- Carry a hand's torque from a switch's handle hub to a lever inside the mechanism.
- Datum: the mechanism's middle plane; plus is toward the handle. All in mm along the axis.
- Two bronze bushes of 20 bore: −42.3 to −19.6 and 19.6 to 42.3. Their inner mouths are relieved to clear a weld on the lever: 28 wide for 2 mm, then tapering to 20 over 4 mm.
- Lever: 6.35 thick, 20 bore, middle at 16.1. It must never slip or come loose.
- Hub: 20 bore, from 42.6 to a floor at 68.6. An 8 mm cross pin, 32 long, holds it at 54.1. The hub is fitted last, from outside.
- An insulating barrier stands at −67.5.
- Worst torque: 300 N on a handle 0.295 m long, about 89 N m. It turns through 134°, slowly, a few times a year.
- Must still turn after years of standing idle in damp air.
- 1,200 needed a year.

A plain round bar is all this needs, because bushes, lever and hub share one 20 mm bore. I turn it to 19.92 mm, which leaves running clearance in the bronze and lets lever and hub slide on. Both ends have a 1 mm chamfer.

It is 108.4 mm long. One end is flush with the far bush at −42.3; the other stops at 66.1, 2.5 mm short of the hub's floor, so the hub never bottoms.

The weak spot is the 8 mm cross hole for the hub's pin. It cuts the torsion modulus from 1,552 to about 1,020 mm³, so 89 N m gives 89,000 / 1,020 ≈ 87 MPa. S355 yields in shear at roughly 205 MPa, and it welds without trouble.

That matters because the lever is welded on: a weld can't work loose as a key or screw might. Zinc plating follows the welding and covers the running faces too, because bare steel would rust and seize in the bushes. A coat of 8 µm takes only 0.016 mm of the 0.08 mm clearance, and the bushes are greased at assembly.

CAD program (CadQuery, mm):

```python
"""Drive shaft."""

import cadquery as cq

PLATE = 4.76
POLE_X = (230, 470, 710)
MID_X = POLE_X[1]
FRAME_HALF = 390  # to the middle of a side plate
DRIVE_SHAFT_D = 20
MECH_HALF = 37.5  # between the plates
MECH_X = MID_X + FRAME_HALF + PLATE / 2 + MECH_HALF
HUB_D = 32
HUB_PIN_X = 954
HUB_PIN = (8, HUB_D)

start = -MECH_HALF - PLATE
end = HUB_PIN_X - MECH_X + 12

pin_hole = (
    cq.Workplane("YZ", origin=(0, 0, HUB_PIN_X - MECH_X))
    .circle(HUB_PIN[0] / 2)
    .extrude(HUB_D, both=True)
)

shaft = (
    cq.Workplane("XY", origin=(0, 0, start))
    .circle((DRIVE_SHAFT_D - 0.08) / 2)
    .extrude(end - start)
    .edges("%CIRCLE")
    .chamfer(1)
    .cut(pin_hole)
)

result = shaft
```
